The sensor turret on top of a robot vacuum shows the robot's state by a glowing blue line round its upper edge, which people should see from across a room. The turret's cage is a cup, 67 mm outside and 63 mm inside at its rim; a ring of LEDs, 46 to 56 mm in diameter, lies in it with its top 2.9 mm below the rim, and an opaque cap 60.8 mm across and 1.6 mm thick has to close the middle, flush with the top. The whole may rise 3 mm above the rim at most and gets knocked by furniture, and 200,000 are to be made a year.

One part can be light guide, edge protection and seat for the cap. Polycarbonate passes light and takes knocks; tinted blue, it shows the colour even by day.

The ring is 67 mm outside, flush with the cage, and stands 2.5 mm above the rim. That band is what glows. Its top edge is chamfered by 0.5 mm.

Below the rim a 1.5 mm spigot, 62.9 mm across at the rim and 62.8 mm at its end, drops into the cage's bore and centres the ring with 0.05 mm of play each side. The spigot's underside lies 1.4 mm above the LEDs, just outside their ring, and picks up their light.

Inside, a ledge 1.6 mm below the top carries the cap, with a 61 mm opening round it, so the cap ends flush. The steps all open up or down, so a two-part mould with an edge gate makes it.

CAD program (CadQuery, mm):

```python
"""Light ring, on the turret's axis. z is the height above the ground that the robot drives on, with the turret up: the cage's rim lies at z = 117.5."""

import cadquery as cq

LIDAR_D = 67
LIDAR_TOP = 120
LIDAR_CAP = (111, 117.5)

r, seat = LIDAR_D / 2, LIDAR_CAP[1]

result = (
    cq.Workplane("XZ")
    .polyline([
        (r, seat),
        (r - 0.1, LIDAR_TOP - 0.5),
        (r - 0.6, LIDAR_TOP),
        (r - 3, LIDAR_TOP),
        (r - 3.05, LIDAR_TOP - 1.6),
        (r - 5, LIDAR_TOP - 1.6),
        (r - 5.05, seat - 1.5),
        (r - 2.1, seat - 1.5),
        (r - 2.05, seat),
    ])
    .close()
    .revolve(360, (0, 0, 0), (0, 1, 0))
)
```
